- A lever in a gripper's finger: a sliding nut pushes one end, and the other end swings the finger.
- Datum: the pivot's centre; x runs to the heel pin.
- Pivot: 4 mm pin, fixed in a slot 14.4 mm wide.
- Heel: 4 mm pin at x 32, fixed in a forked link, 14.4 mm between its cheeks. The fork's floor, 7 mm from the pin, must rest on this lever when the finger is straight, and may lift by 20°.
- Nut: a slot 8.08 mm high; contact centre 21 mm from the pivot, at 156.5° from x.
- Spring round the heel pin: 7.2 mm across and 7.2 mm long. A straight 1.2 mm leg runs 13 mm toward the pivot, at y 3, 3 mm off the middle plane.
- Load: 500 N at the nut. Swing 45°.
- 60 a year.

The lever is small and highly loaded for its size, so it is 7075-T6, milled to its outline from 14 mm thick stock. That leaves 0.2 mm a side in the slot and the fork. Both pin holes are reamed to 4.03 mm, so the lever turns on its pins.

The short arm ends in a round nose of 4 mm radius, which rolls and slides in the nut's slot with 0.08 mm of play. Behind the nose the neck narrows to about 4.7 mm. There 500 N gives 500 × 4.7 / 50 mm³ = 47 MPa, far below the alloy's yield.

The upper flank is flat at y 7, and the fork's floor lies on it as the finger's stop. A slit 7.6 mm wide in the heel takes the spring's coils, with an ear of 3.2 mm left on each side for the pin. A 1.4 mm hole in the slit's floor holds the spring's leg.

The model, in CadQuery:

```python
"""Knuckle."""

import math
import cadquery as cq

PIN_FREE = 4.03


def polar(r, angle):
    return cq.Vector(r * math.cos(math.radians(angle)), r * math.sin(math.radians(angle)), 0)


KNUCKLE_T = 14
KNUCKLE_L = 32
KNUCKLE_ANGLE = -6.5
LINK_W = 12
STOP_H = 7  # the knuckle's flank above the heel pin: the floor of the outer link's fork lies on it
LEVER_L = 21
LEVER_ANGLE = 150
NOSE_R = 4
CURL_R = 3
CURL_TURNS = 4.75
CURL_PITCH = 1.25
CURL_LEG = 13
CURL_RISE, CURL_SLIT, CURL_SLIT_DEPTH, CURL_HOLE = CURL_TURNS * CURL_PITCH, 7.6, 5, 1.4


def knuckle_plate(thickness):
    """About its pivot, with the heel on +x."""
    nose, across, half = polar(LEVER_L, LEVER_ANGLE - KNUCKLE_ANGLE), polar(1.1, LEVER_ANGLE - KNUCKLE_ANGLE - 90), LINK_W / 2
    corners = [
        (-2, -half),
        (KNUCKLE_L + half, -half),
        (KNUCKLE_L + half, 4.5),
        (KNUCKLE_L - 2.5, STOP_H),
        (-5, STOP_H),
        (nose + across).toTuple()[:2],
        (nose - across).toTuple()[:2],
    ]
    plate = (
        cq.Workplane("XY")
        .polyline(corners)
        .close()
        .extrude(thickness / 2, both=True)
        .edges("|Z")
        .edges("<Y")
        .fillet(half)
        .edges("|Z")
        .edges(cq.selectors.NearestToPointSelector((KNUCKLE_L + half, 4.5, 0)))
        .fillet(5)
        .edges("|Z")
        .edges(cq.selectors.NearestToPointSelector((-5, STOP_H, 0)))
        .fillet(10)
    )
    tip = cq.Workplane("XY").center(nose.x, nose.y).circle(NOSE_R).extrude(thickness / 2, both=True)
    around = cq.Vector(NOSE_R + 1, NOSE_R + 1, 1)
    return (
        plate.union(tip)
        .edges("|Z")
        .edges(cq.selectors.BoxSelector((nose - around).toTuple(), (nose + around).toTuple()))
        .fillet(3.3)
    )


slit_floor = KNUCKLE_L - CURL_SLIT_DEPTH

slit = (
    cq.Workplane("XY", origin=(slit_floor, 0, 0))
    .box(CURL_SLIT_DEPTH + LINK_W / 2 + 1, 2 * LINK_W, CURL_SLIT, centered=(False, True, True))
)

knuckle_pins = (
    cq.Workplane("XY")
    .pushPoints([(0, 0), (KNUCKLE_L, 0)])
    .circle(PIN_FREE / 2)
    .extrude(KNUCKLE_T, both=True)
)

knuckle_spring_hole = (
    cq.Workplane("YZ", origin=(slit_floor, CURL_R, -CURL_RISE / 2))
    .circle(CURL_HOLE / 2)
    .extrude(-(CURL_LEG + 1 - CURL_SLIT_DEPTH))
)

result = knuckle_plate(KNUCKLE_T).cut(slit).cut(knuckle_pins).cut(knuckle_spring_hole)
```
